In a mower, a round cup with the blade motor slides 43 mm up and down; this piece guides it and keeps it from turning. Datum: the seat on the floor, on the cup's axis. Four bosses for 4.2 mm screws lie on a 144 mm circle at 45°. The cup's radius grows from 43.2 mm at its foot to 44 mm at its rim, 88 mm higher; the rim travels from z = 21.5 to 64.5. Its two lugs, at ±x, are 4 mm wide, 8 mm high and push sideways with up to 15 N. A 5 mm motor lead leaves rearward at z = 6. Below the seat a bellows leaves 97 mm of bore; its soft sealing lip, a ring of 128 mm, stands 0.6 mm above the seat and must be pressed down all round. A ring with a 97.1 mm bore turns round the guide, resting at z = 9. Two leaf springs need seats for thread-forming screws, 2.9 x 9.5 mm, at (±63, 38, 17). Dry inside; 20,000 yearly.

The cup tapers because it is moulded, and a straight bore would fit it closely only at its rim. So the guide's bore has nearly the same half-degree taper. The gap is then even along the cup: 0.34 mm a side at the lowest setting and 0.72 mm at the highest.

The tube runs from 19 mm below the seat to 66 mm above it, so the cup stays guided over at least 40 mm. Its wall is 2.5 to 4 mm of PP-GF30, stiff enough for the 15 N on each lug. Two slots hold the lugs, with at least 0.2 mm of play a side, and a wide slot at the rear lets the motor lead out under the ring.

A 3 mm flange takes the four screws, and is unbroken so that it presses on the bellows' lip all round. Six ribs on it carry the turning ring at 9 mm, and two posts the springs, each with an upright that stops its spring from twisting. All slots open upward, so a straight-pull tool makes the piece.

The part in CadQuery (millimetres):

```python
"""Cup guide; z = 0 is the ground, 131 mm below the seat, and +y points to the rear."""

import math
import cadquery as cq

BIG_CLEAR = 4.6
SMALL_PILOT = 2.3
SMALL_BOSS = 6
FLOOR_Z = 112
FOLLOWER = (4, 8)  # the cup's lugs, wide and high
GUIDE_Z = 131
GUIDE_CIRCLE = 144
GUIDE_TOP = 197
GUIDE_R = 47.6
CAM_Z = 140
DETENT_R = 63
LEAF_REACH = 38
LEAF_Z = 148


def slope(degrees):
    return math.tan(math.radians(degrees))


def peg(tip, d, length, draft=1.0):
    """A round post, or the core pin of a hole: d at its tip, and wider by the draft on the way down to its root."""
    return cq.Solid.makeCone(d / 2, d / 2 + length * slope(draft), length, cq.Vector(*tip), cq.Vector(0, 0, -1))


def pilot(mouth, d, depth):
    """A cored hole for a thread-forming screw."""
    return peg(mouth, d + 0.1, depth, -0.52)


CABLE_SLOT = 14

flange = GUIDE_Z + 3
leaves = [(side * DETENT_R, LEAF_REACH, LEAF_Z) for side in (1, -1)]

guide = (
    cq.Workplane("XZ")
    .polyline([
        (43.95, FLOOR_Z),
        (46.4, FLOOR_Z),
        (46.8, GUIDE_Z),
        (GUIDE_CIRCLE / 2 + 7, GUIDE_Z),
        (GUIDE_CIRCLE / 2 + 6.9, flange),
        (GUIDE_R + 0.6, flange),
        (GUIDE_R, GUIDE_TOP),
        (44.7, GUIDE_TOP),
    ])
    .close()
    .revolve(360, (0, 0, 0), (0, 1, 0))
)

# Radial ribs that stand on the flange
r0, r1 = GUIDE_R - 1, DETENT_R + 3
ribs = (
    cq.Workplane("XY", origin=(0, 0, flange - 1))
    .polarArray((r0 + r1) / 2, 0, 360, 6)
    .rect(r1 - r0, 2.6)
    .extrude(CAM_Z - flange + 1, taper=0.5)
)
guide = guide.union(ribs)

# Leaf posts, and the stops beside them
for tip in leaves:
    guide = guide.union(cq.Workplane(obj=peg(tip, SMALL_BOSS, LEAF_Z - flange + 1)))
stops = (
    cq.Workplane("XY", origin=(0, 0, flange - 1))
    .pushPoints([(side * (DETENT_R - 1.5), LEAF_REACH + 5.4) for side in (1, -1)])
    .rect(6, 2)
    .extrude(LEAF_Z + 1.5 - flange + 1, taper=0.5)
)
guide = guide.union(stops)

# Slots for the cup's lugs and for the cable, narrowing downwards
follower_slots = (
    cq.Workplane(cq.Plane((0, 0, GUIDE_TOP + 1), (1, 0, 0), (0, 0, -1)))
    .pushPoints([(GUIDE_R, 0), (-GUIDE_R, 0)])
    .rect(12, FOLLOWER[0] + 1.4)
    .extrude(GUIDE_TOP + 1 - CAM_Z - 2, taper=0.5)
)
cable_slot = (
    cq.Workplane(cq.Plane((0, GUIDE_R, GUIDE_TOP + 1), (1, 0, 0), (0, 0, -1)))
    .rect(CABLE_SLOT + 2.2, 14)
    .extrude(GUIDE_TOP + 1 - flange, taper=1.0)
)
guide = guide.cut(follower_slots).cut(cable_slot)

# Screw holes
flange_holes = (
    cq.Workplane("XY", origin=(0, 0, GUIDE_Z))
    .polarArray(GUIDE_CIRCLE / 2, 45, 360, 4)
    .circle(BIG_CLEAR / 2)
    .extrude(3)
)
guide = guide.cut(flange_holes)
for tip in leaves:
    guide = guide.cut(cq.Workplane(obj=pilot(tip, SMALL_PILOT, 12)))

result = guide
```
